When a fuse switch opens under load, an arc follows the fuse blade out of its contact, and a stack of three of these parts in each pole must draw the arc in, split it and cool it; 450,000 are needed a year. Seen from the front, with the contact's middle as datum, the blade is 6 mm thick and passes through the stack from below, up to 5 mm above the datum; two insulating cheeks stand 12.4 mm apart, each 0.8 mm thick, with slots 0.9 mm wide from 2.75 mm below the datum to 1.75 above, at 2.2 mm pitch. Above 4 mm the chamber tapers at 45° to a flue 8.3 mm wide, through which the gas must still escape between the parts.

Steel is magnetic and pulls the arc toward itself, which copper or aluminium would not. DC01 sheet of 0.8 mm fits the cheeks' slots and leaves 1.4 mm between plates for arc and gas. Each plate is blanked in one stroke and then zinc plated against rust.

The plate is an upside-down U. Its opening is 8.4 mm wide, so the blade passes with 1.2 mm at each side, and the arc meets steel on both sides and above. The closed end is flat and lies at 5.9 mm, 0.9 mm above the blade's highest point, so the blade clears it and the steel above draws the arc away from the contact.

A lug on each leg, 4 mm high, stands 0.9 mm out into the cheek's slot and holds the plate without a fastener. The shoulders slope with the chamber, and the top narrows to 7.8 mm to enter the flue. The legs are 1.9 mm wide, more than twice the thickness, so they blank cleanly.

CAD program (CadQuery, mm):

```python
"""Arc plate."""

import cadquery as cq

ARC_PLATE = ((0, 7.3), (3, 5.9), (4.2, 4.4), (4.2, -4.4), (6.1, -4.4), (6.1, -2.5), (7, -2.5), (7, 1.5), (6.1, 1.5), (6.1, 4.8), (3.9, 7), (3.9, 9.4), (0, 9.4))
ARC_T = 0.8
ARC_R = 0.3


def whole(half):
    """The symmetric outline of which this is the right half. Points on the middle line are left out, so the plate's opening ends flat at 5.9, not in a peak at 7.3."""
    return [(-u, v) for u, v in reversed(half) if u] + [point for point in half if point[0]]


result = (
    cq.Workplane("XZ")
    .polyline(whole(ARC_PLATE))
    .close()
    .extrude(ARC_T / 2, both=True)
    .edges("|Y")
    .fillet(ARC_R)
)
```
